This wall closes the front left corner of the steel box round a grapple's rotator. Positions count left from the rotator's axis and up from the turning frame's top: a side wall stands at 129 mm, the box's nose at 70 mm, the lid at 159 mm height, and a turning ring reaches up to 44 mm. A later drain line of up to 16 mm must pass at 103 mm left and 74 mm up; until then a 44 × 46 mm cover shuts that way, with four M8 screws on a 26 × 30 mm pattern about the same centre. A 26 mm wide grease block sits on the front face, and a grease fitting with a 10 mm hexagon reaches its back through the wall at 112 mm left and 135 mm up. It works outdoors among branches; 150 are needed a year.

The four M8 screws settle the thickness: 8 mm of plate gives them more than six turns of thread, so no nuts are needed inside the closed box. Mild steel welds easily to the walls around it, and a laser cuts outline and holes in one pass. The threads are tapped after welding.

The plate fills the gap from 70 to 129 mm and from 46 to 159 mm height, which leaves 2 mm over the turning ring.

Both openings are 18 mm. The lower one passes the drain line. The upper one clears the fitting's hexagon, which is 11.5 mm over its corners. Between the lower opening and each screw hole nearly 7 mm of plate remains.

The part in build123d (millimetres):

```python
"""Left front wall."""

import math
from build123d import *

def plus(a, b):
    return a[0] + b[0], a[1] + b[1]


RING_H = 44
HEAD_TOP = 167
BOX_T = 6
BOX_HALF = 135
BOX_BOTTOM = RING_H + 2
FRONT_WALL_T = 8
LID_T = 8
BOX_IN = BOX_HALF - BOX_T
LID_Z = HEAD_TOP - LID_T
NOSE_HALF = 70
PORT_COVER, PORT_HOLE = ((-103, 74), 44, 46), 18
PORT_SCREWS = [(x, z) for x in (-116, -90) for z in (59, 89)]
GREASE_BLOCK_AT = (-112, 101)
GREASE_OUTLET = 34


def corner(before, point, after):
    """Start, middle and end of the arc that rounds a corner (x, y, radius)."""
    at = Vector(*point[:2])
    if len(point) < 3:
        return at, at, at
    a, b = (Vector(*before[:2]) - at).normalized(), (Vector(*after[:2]) - at).normalized()
    half, radius = math.acos(a.dot(b)) / 2, point[2]
    return at + a * (radius / math.tan(half)), at + (a + b).normalized() * (radius / math.sin(half) - radius), at + b * (radius / math.tan(half))


def outline(points):
    """A face through the points; a third number rounds that corner."""
    corners = [corner(points[k - 1], point, points[(k + 1) % len(points)]) for k, point in enumerate(points)]
    edges = []
    for (_, _, last), (start, middle, end) in zip(corners[-1:] + corners, corners):
        edges.append(Edge.make_line(last, start))
        if start != end:
            edges.append(Edge.make_three_point_arc(start, middle, end))
    face = Face(Wire(edges))
    return face if face.normal_at().Z > 0 else -face


def holes(points, d):
    with Locations(*points):
        Circle(d / 2, mode=Mode.SUBTRACT)


def wall(start, end):
    return outline([(start, BOX_BOTTOM), (end, BOX_BOTTOM), (end, LID_Z), (start, LID_Z)])


with BuildPart() as part:
    with BuildSketch():
        add(wall(-BOX_IN, -NOSE_HALF))
        holes([PORT_COVER[0], plus(GREASE_BLOCK_AT, (0, GREASE_OUTLET))], PORT_HOLE)
        holes(PORT_SCREWS, 8)
    extrude(amount=FRONT_WALL_T)

result = part.part
```
